Between a robot's swivel reducer and its turning head sits a part that carries the motor and closes the grease room; it goes in from below with the motor already on it. Upward from the reducer's mounting face: the reducer has a 238 mm flange, a 202 spigot 14 long and sixteen M10 screws on a 220 circle that run on into the head; the head's face is at 24, its bores are 200 up to 42 and 180 above; the motor's face is at 88, with a 110 spigot 5 long and four M8 screws on 145; and a gear hub of 50 turns in a 50 x 72 x 9 oil seal below it. The joint passes on up to 3,500 N m of tilting, coolant can run down round the motor, grease must be filled from the motor's side, and 1,200 a year are wanted.

Everything here is round and on one axis, so the part is a ring-shaped iron casting finished on the lathe. That keeps motor, seal and reducer in line.

The flange is 24 thick and is clamped between reducer and head. Tilting loads the worst of the sixteen screws with 4 x 3,500 / (16 x 0.22) = 4.0 kN, so clearance holes for M10 are enough, and the spigots do the centring. The spigot to the head is 199.85 and the neck 179.7, so that the seat slides up easily with the motor's weight on it.

A groove in the neck, 4 wide and 2.35 deep, takes an O-ring of 3 mm cord and keeps coolant out of the joint. The oil seal has its own bore of 72 just under the motor.

Two M8 plugs in the motor's face, on a 148 circle, lead through 6.75 mm drillings into the grease room. They lie outside the motor's flat sides and can be reached with it in place.

The model, in FreeCAD:

```python
"""Swivel motor seat, drawn upside down: the reducer's mounting face is at z = 0 and z points down, so the motor's face is at z = -88."""

import FreeCAD as App
import Part
from FreeCAD import Vector
from math import cos, radians, sin, tan

PITCH = {3: 0.5, 4: 0.7, 5: 0.8, 6: 1, 8: 1.25, 10: 1.5, 12: 1.75, 16: 2}
CLEARANCE = {3: 3.4, 4: 4.5, 5: 5.5, 6: 6.6, 8: 9, 10: 11, 12: 13.5, 16: 18}
PILOT = 0.15


def polar(r, angle):
    return Vector(r * cos(radians(angle)), r * sin(radians(angle)), 0)


def circle_of(count, d, first=0):
    return [polar(d / 2, first + 360 * k / count) for k in range(count)]


def contour(points):
    """A face in the XZ plane through corners (x, z, edge), where edge is a chamfer."""
    corners = [Vector(point[0], 0, point[1]) for point in points]
    out = []
    for k, here in enumerate(corners):
        edge = points[k][2] if len(points[k]) > 2 else 0
        if edge:
            back = (corners[k - 1] - here).normalize()
            on = (corners[(k + 1) % len(corners)] - here).normalize()
            out += [here + back * edge, here + on * edge]
        else:
            out.append(here)
    return Part.Face(Part.makePolygon(out + [out[0]]))


def turn(profile):
    """Revolves corners (diameter, z, edge) about z."""
    face = contour([(d / 2, *rest) for d, *rest in profile])
    return face.revolve(Vector(0, 0, 0), Vector(0, 0, 1), 360)


MAIN_MOTOR = {"spigot": 110, "circle": 145, "screw": 8}
MAIN_GEAR = {"flange": 238, "body": 202, "circle": 220, "screws": 16, "screw": 10}
GEAR_SPIGOT = 14
MOTOR_FACE = -88
INPUT_SEAL = (50, 72, 9)


def tapped(spots, size, depth):
    """Blind tapped holes, going up from the motor's face."""
    core, floor = size - PITCH[size], depth + 2 * PITCH[size]
    hole = turn([(0, MOTOR_FACE - 1), (size, MOTOR_FACE - 1), (size, MOTOR_FACE + depth), (core, MOTOR_FACE + depth),
                 (core, MOTOR_FACE + floor), (0, MOTOR_FACE + floor + core / 2 / tan(radians(70)))])
    return [hole.translated(spot) for spot in spots]


def drilled(spots, d, z0, z1):
    return [Part.makeCylinder(d / 2, z1 - z0, spot + Vector(0, 0, z0)) for spot in spots]


SEAT_FLANGE, SEAT_SPIGOT, SEAT_NECK = 24, 200, 180
SEAT_GROOVE = (SEAT_NECK - 5, MOTOR_FACE + 9, MOTOR_FACE + 13)
MOTOR_SEAT = [
    (MAIN_MOTOR["spigot"], MOTOR_FACE, 0.5),
    (SEAT_NECK - 2 * PILOT, MOTOR_FACE, 1),
    (SEAT_NECK - 2 * PILOT, SEAT_GROOVE[1]),
    (SEAT_GROOVE[0], SEAT_GROOVE[1]),
    (SEAT_GROOVE[0], SEAT_GROOVE[2]),
    (SEAT_NECK - 2 * PILOT, SEAT_GROOVE[2]),
    (SEAT_NECK - 2 * PILOT, -40, 1),
    (SEAT_SPIGOT - PILOT, -40, 1),
    (SEAT_SPIGOT - PILOT, -SEAT_FLANGE),
    (MAIN_GEAR["flange"], -SEAT_FLANGE, 1),
    (MAIN_GEAR["flange"], 0, 1),
    (MAIN_GEAR["body"], 0, 1),
    (MAIN_GEAR["body"], -GEAR_SPIGOT - 1),
    (182, -GEAR_SPIGOT - 1),
    (182, -30),
    (110, -30, 1),
    (110, -69),
    (INPUT_SEAL[1], -69, 1),
    (INPUT_SEAL[1], -80.5),
    (62, -80.5),
    (62, -82.5),
    (MAIN_MOTOR["spigot"], -82.5),
]

plug_spots = circle_of(2, 148, 90)
case_spots = circle_of(MAIN_GEAR["screws"], MAIN_GEAR["circle"], 180 / MAIN_GEAR["screws"])

# motor screws
cuts = tapped(circle_of(4, MAIN_MOTOR["circle"], 45), MAIN_MOTOR["screw"], 16)
# plugs
cuts += drilled(plug_spots, 8, MOTOR_FACE - 1, MOTOR_FACE + 11)
# grease ways
cuts += drilled(plug_spots, 8 - PITCH[8], MOTOR_FACE - 1, MOTOR_FACE + 73)
# case screws
cuts += drilled(case_spots, CLEARANCE[MAIN_GEAR["screw"]], -SEAT_FLANGE - 1, 1)

result = turn(MOTOR_SEAT).cut(cuts).removeSplitter()
Part.show(result)
```
